- Carries a 4 U, 35 kg RF generator that the customer slides into a 19-inch rack from the front. Design load 400 N, spread over the shelf.
- Datum: the generator's underside, and the middle of the rack's depth.
- Four brackets hold the shelf. Their inner faces are 438 mm apart. Each has a hole for M6, 280 mm to front or rear of the middle and 45 mm below the generator.
- The shelf goes in through the front opening, 451 mm wide. Below it, 88 mm is free.
- Until the generator arrives, spare cables of 6 to 10 mm lie coiled on top, tied down at seven places. Afterwards nothing may stand up from the surface.
- Other cables run down both sides on stuck-on mounts, 19 mm square, centred 45 mm below the top.
- Service corridor, 18 to 30 °C. 60 a year.

This is a flat deck between two deep side beams, all from one sheet: 2 mm DC01, laser cut, folded and powder coated. The deck is 437 x 574 mm.

- **Side flanges:** 57 mm deep. The bracket screws sit 45 mm down and need 12 mm of metal below them. The flange also gives the cable mounts a flat face. At 400 N each sees 200 × 560 / 8 / (2 × 57² / 6) = 13 MPa.
- **Ears:** the front screws lie 9 mm ahead of the deck's edge, so the side flanges run 21 mm forward to reach them.
- **End flanges:** 16 mm, to stiffen the deck across its width. The flat sheet is still the soft part, and its sag under the generator must be tested.
- **Cable ties:** 23 slots of 4 x 10 mm at 12 mm pitch leave 8 mm webs to tie round. With the ties cut, the surface is flat again.
- **Screw holes:** 8.7 mm for M6 clinch nuts, as 2 mm is too thin for the thread.
- **Width:** 437 mm over the side flanges, in a gap of 438 mm. A shelf of 438 mm would have no play between the brackets, and the powder coat adds about 0.15 mm. This one has 0.85 mm to slide in with; the screws then draw the brackets in to meet it.

The model, in FreeCAD:

```python
"""Shelf. Its side flanges run forward as ears to the front brackets.

The generator stands on z = 0, and -y is the front. y = 0 is the middle of the deck, 16 mm behind the middle of the rack's depth.
"""

import FreeCAD as App
import Part
from FreeCAD import Vector

U, UNITS = 44.45, 36
PANEL_GAP = 0.8
HOLE_STEP = 15.875
BAYS = {  # lowest unit, units high, height of the rack screws above and below the middle
    "distribution": (32, 4, 50.8), "subrack": (25, 7, 3 * U - HOLE_STEP), "fans": (24, 1, HOLE_STEP), "supply": (22, 2, 38.1),
    "upper blank": (21, 1, 0), "vent": (20, 1, HOLE_STEP), "middle blank": (19, 1, 0), "interlock": (18, 1, HOLE_STEP),
    "adapter": (14, 4, 50.8), "generator": (7, 4, 50.8), "cover": (5, 2, 38.1), "transformer": (1, 4, 50.8), "lower blank": (0, 1, 0),
    "mains": (20, 4, 50.8), "rear cover": (2, 3, U - HOLE_STEP), "entry": (0, 2, 38.1)}
BOLT_EDGE = 12  # from an M5 or M6 screw to the end of its flange
CLINCH = {3: (4.2, 6.3, 1.5), 4: (5.4, 7.9, 2), 5: (6.4, 8.7, 2), 6: (8.7, 11, 4)}  # shank, body, height
HEIGHT = 1702
CLEARANCE = 100
MID_Z = CLEARANCE + HEIGHT / 2
RACK_Z = MID_Z - UNITS * U / 2
THICK_T = 2
SHELF_TIES = {  # x, y, heading and number of the cables that are tied through slots in the shelf until the generator goes in
    "inner RF coil": (-55, -178, 180, 3), "outer RF coil": (-55, -214, 180, 3), "inner power coil": (-65, 98, 0, 3), "outer power coil": (-65, 62, 0, 3),
    "RF leads": (195, -208, 185, 2), "pump cables": (88, -128, 250, 2), "corner": (-192, -225, 125, 2)}
SHELF_SLOT, SHELF_SLOT_PITCH = (10, 4), 12
SHELF_W, SHELF_L, SHELF_Y, SHELF_FLANGES = 437, 574, 16, (57, 16)  # slides in between brackets 438 apart
SHELF_Z = RACK_Z + BAYS["generator"][0] * U + PANEL_GAP / 2  # level with the lower edge of the generator's panel
SHELF_UNIT = BAYS["generator"][0] - 1
SHELF_SCREW_Y = 280


def rounded_block(w, length, depth, top, r):
    """A block below z = top, with its upper edges along y rounded."""
    s = Part.makeBox(w, length, depth, Vector(-w / 2, -length / 2, top - depth))
    edges = [e for e in s.Edges
             if abs(e.CenterOfMass.z - top) < 1e-6 and abs(abs(e.CenterOfMass.x) - w / 2) < 1e-6]
    return s.makeFillet(r, edges)


def channel(w, depth, t, length):
    """A channel along y with its back on z = 0 and its flanges toward -z; each bend has an inside radius of t."""
    outer = rounded_block(w, length, depth, 0, 2 * t)
    inner = rounded_block(w - 2 * t, length, depth - t, -t, t)
    return outer.cut(inner)


def tray(w, h, t, sides, ends):
    """A sheet with its outer face on z = 0 and four flanges toward -z, relieved at the corners."""
    relief = 2.5 * t
    side_channel = channel(w, sides, t, h - 2 * relief)
    end_channel = channel(h, ends, t, w - 2 * relief).rotated(Vector(0, 0, 0), Vector(0, 0, 1), 90)
    return side_channel.fuse(end_channel).removeSplitter()


def row(count, pitch):
    return [(k - (count - 1) / 2) * pitch for k in range(count)]


screws = [(s * SHELF_SCREW_Y - SHELF_Y, RACK_Z + SHELF_UNIT * U - SHELF_Z) for s in (-1, 1)]

shelf = tray(SHELF_W, SHELF_L, THICK_T, *SHELF_FLANGES)

ear_height = screws[0][1] + 2 * BOLT_EDGE + SHELF_FLANGES[0]
ears = [Part.makeBox(THICK_T, 4 * BOLT_EDGE, ear_height,
                     Vector(x - THICK_T / 2, screws[0][0] - BOLT_EDGE, -SHELF_FLANGES[0]))
        for x in row(2, SHELF_W - THICK_T)]
shelf = shelf.fuse(ears).removeSplitter()

holes = [Part.makeCylinder(CLINCH[6][0] / 2, 2 * SHELF_W, Vector(-SHELF_W, y, z), Vector(1, 0, 0)) for y, z in screws]
shelf = shelf.cut(holes)

slot_l, slot_w = SHELF_SLOT
for x, y, angle, count in SHELF_TIES.values():
    place = App.Placement(Vector(x, y - SHELF_Y, 0), App.Rotation(Vector(0, 0, 1), angle))
    slots = [Part.makeBox(slot_l, slot_w, 3 * THICK_T, Vector(-slot_l / 2, v - slot_w / 2, -2 * THICK_T))
             for v in row(count + 1, SHELF_SLOT_PITCH)]
    shelf = shelf.cut([s.transformed(place.toMatrix()) for s in slots])

result = shelf.removeSplitter()
Part.show(result)
```
